- Purpose: close and clamp a rotatable bearing carrier in the wall of a small gear case. Turning the carrier sets a chain.
- Datum: the wall's outer face. The carrier is 31 mm across and stands out 8 mm. Its flange lies behind the wall.
- The carrier's end has two M2.5 threads, opposite each other on a 25 mm circle.
- The same cap serves two walls. On one it must clamp carrier and wall together. On the other it must seat on the carrier and leave it free to turn; that wall has a recess 39.6 mm across and 0.25 mm deep.
- A rod through the carrier ends flush with it. Its farthest corner is 3.5 mm from the carrier's axis, and it must not slide out.
- Setting is done from outside, with the cap on, by a spanner with two 2.4 mm pins 25 mm apart.
- 40 a year.

One shape has to clamp in one wall and stay free in the other, so the inside height decides it. The roof's underside is 8.2 mm above the rim, 0.2 mm more than the carrier's 8 mm. On a flat wall the rim lands first, and the screws draw on that gap and clamp. In the recessed wall the cap sinks 0.2 mm onto the carrier, and its rim still clears the recess floor by 0.05 mm.

The cap is round, so I turn it from 7075 aluminium in two set-ups and drill it in a jig. The inside is 31.2 mm across, the skirt 1.2 mm thick, and the rim widens to 39 mm to bear on the wall.

The roof is 1.9 mm thick. A countersunk M2.5 head needs 1.35 mm of that, so it lies flush. Two 2.5 mm holes take the spanner's pins, and the screws pass the turn on to the carrier. The 6 mm centre hole ends 3 mm from the axis, inside the rod's 3.5 mm corner, so the rod stays in.

CAD program (CadQuery, mm):

```python
"""Large cap."""

import math
import cadquery as cq


def polar(r, angle):
    return r * math.cos(math.radians(angle)), r * math.sin(math.radians(angle))


def ring_of(r, angles):
    return [polar(r, a) for a in angles]


LARGE_THROW = (1.2, 245)
FLOOR = 2.5
LARGE_SEAT = 31
SECOND_NEEDLES = (10, 14, 10)
CARRIER_Z = -FLOOR - 1  # inner face of a carrier, from the outer face of its wall
DRAW = 0.2
TIE_GRIP = 1.5
CAP_T = 1.9

bolt_r, screw, cap_r = 12.5, 2.5, 19.5
hole, r, root, blend, edge = 3, 16.8, 3.5, 4, 0.8
CLEARANCE = {2: 2.4, 2.5: 2.9, 3: 3.4, 4: 4.5, 5: 5.5, 6: 6.6, 10: 11}
SINK = 2.24  # an ISO 10642 head, in diameters

end = CARRIER_Z + SECOND_NEEDLES[2] + TIE_GRIP
top = end + DRAW + CAP_T
screws, spanner = (ring_of(bolt_r, (a - LARGE_THROW[1], a + 180 - LARGE_THROW[1])) for a in (0, 90))
inside, ceiling = LARGE_SEAT / 2 + 0.1, end + DRAW
section = [(inside, 0), (cap_r, 0), (cap_r, 0.5), (r, root), (r, top), (hole, top), (hole, ceiling), (inside, ceiling)]

cap = (
    cq.Workplane("XZ")
    .polyline(section)
    .close()
    .revolve(360, (0, 0, 0), (0, 1, 0))
)
cap = cap.edges(cq.selectors.RadiusNthSelector(2)).edges("<Z").fillet(blend)
cap = cap.faces(">Z").edges(cq.selectors.RadiusNthSelector(-1)).fillet(edge)

result = (
    cap.faces(">Z")
    .workplane(origin=(0, 0, top))
    .pushPoints(screws)
    .cskHole(CLEARANCE[screw], SINK * screw, 90)
    .pushPoints(spanner)
    .hole(screw)
)
```
